- Carries a small upright air cylinder between two stand plates.
- Datum: the cylinder's axis, at its foot.
- Cylinder: body 44 × 40 mm, standing on this part. Four M5 threads in its foot, on a 26 mm square, reached from below.
- Stands: inner faces 110 mm to the left and right. Each has two 5.5 mm holes, 20 mm before and behind the axis and 20 mm below the foot, for M5 screws from outside.
- Load: about 14 N at rest. If the lifted piece jams, the cylinder pushes down with its full 245 N.
- Coolant drips.
- 120 a year.

A jam sets the thickness. With 245 N in the middle of a 220 mm span, the section through the cylinder's screw holes carries 122.5 × 97 = 11,900 N mm. At 70 mm wide less two holes, 3 mm sheet has a modulus of 88 mm³ there, which gives 134 MPa. In 2 mm sheet it would be 302 MPa, above the yield of S235.

So it is a bridge of 3 mm S235, laser cut, with both ends folded down 30 mm against the stands. Pointing down, the ends keep clear of the cylinder and its fittings.

The 70 mm width leaves 15 mm from each side screw to the edge. The side holes are 5.5 mm clearance holes and get weld nuts inside, since the screws come from outside. Four more holes let the cylinder's screws in from below.

CAD program (build123d, mm):

```python
"""Lifter shelf."""

from build123d import *

UP = (0, 0, 1)
LEFT = (-1, 0, 0)
RIGHT = (1, 0, 0)
BACK = (0, 1, 0)
CLEAR = {3: 3.4, 4: 4.5, 5: 5.5, 6: 6.6, 8: 9, 12: 13.5}  # ISO 273, medium
THICK = 3
HOPPER_W = 220
LIFT_HOLES = 13
SHELF_HOLES = 20
SHELF_HOLE_Z = -20


def pair(half, about=0):
    return about - half, about + half


def on(way, xs, ys, zs):
    """A grid of places on a face that looks toward `way`."""
    xs, ys, zs = [v if isinstance(v, (tuple, list)) else [v] for v in (xs, ys, zs)]
    return [Plane((x, y, z), BACK if way[0] else RIGHT, way).location for x in xs for y in ys for z in zs]


def flanks(x, ys, zs):
    """Places on both outer faces at -x and +x."""
    return on(LEFT, -x, ys, zs) + on(RIGHT, x, ys, zs)


def drilled(places, d, depth):
    with Locations(*places):
        Cylinder(d / 2, depth, align=(Align.CENTER, Align.CENTER, Align.MAX), mode=Mode.SUBTRACT)


def strip(corners, t):
    """The section of a folded sheet: metal lies left of the line, and inside radii are one thickness."""
    near = [Vector(corner) for corner in corners]
    lefts = [Vector(UP).cross(b - a).normalized() for a, b in zip(near, near[1:])]
    far = [p + (m + n) * (t / (1 + m.dot(n))) for p, m, n in zip(near, lefts[:1] + lefts, lefts + lefts[-1:])]
    with BuildSketch() as section:
        Polygon(*near, *far[::-1], align=None)
        for k in range(1, len(near) - 1):
            outside, inside = (near[k], far[k]) if lefts[k - 1].cross(lefts[k]).Z > 0 else (far[k], near[k])
            fillet(section.vertices().sort_by_distance(inside)[0], t)
            fillet(section.vertices().sort_by_distance(outside)[0], 2 * t)
    return section.sketch


def folded(plane, corners, t, start, end):
    extrude(plane.offset(start) * strip(corners, t), end - start, dir=plane.z_dir)


WALL_X = HOPPER_W / 2

with BuildPart() as shelf:
    folded(Plane.XZ, [(WALL_X, -30), (WALL_X, 0), (-WALL_X, 0), (-WALL_X, -30)], THICK, *pair(SHELF_HOLES + 15))
    drilled(on(UP, pair(LIFT_HOLES), pair(LIFT_HOLES), 0), CLEAR[5], THICK)
    drilled(flanks(WALL_X, pair(SHELF_HOLES), SHELF_HOLE_Z), CLEAR[5], THICK)

result = shelf.part
```
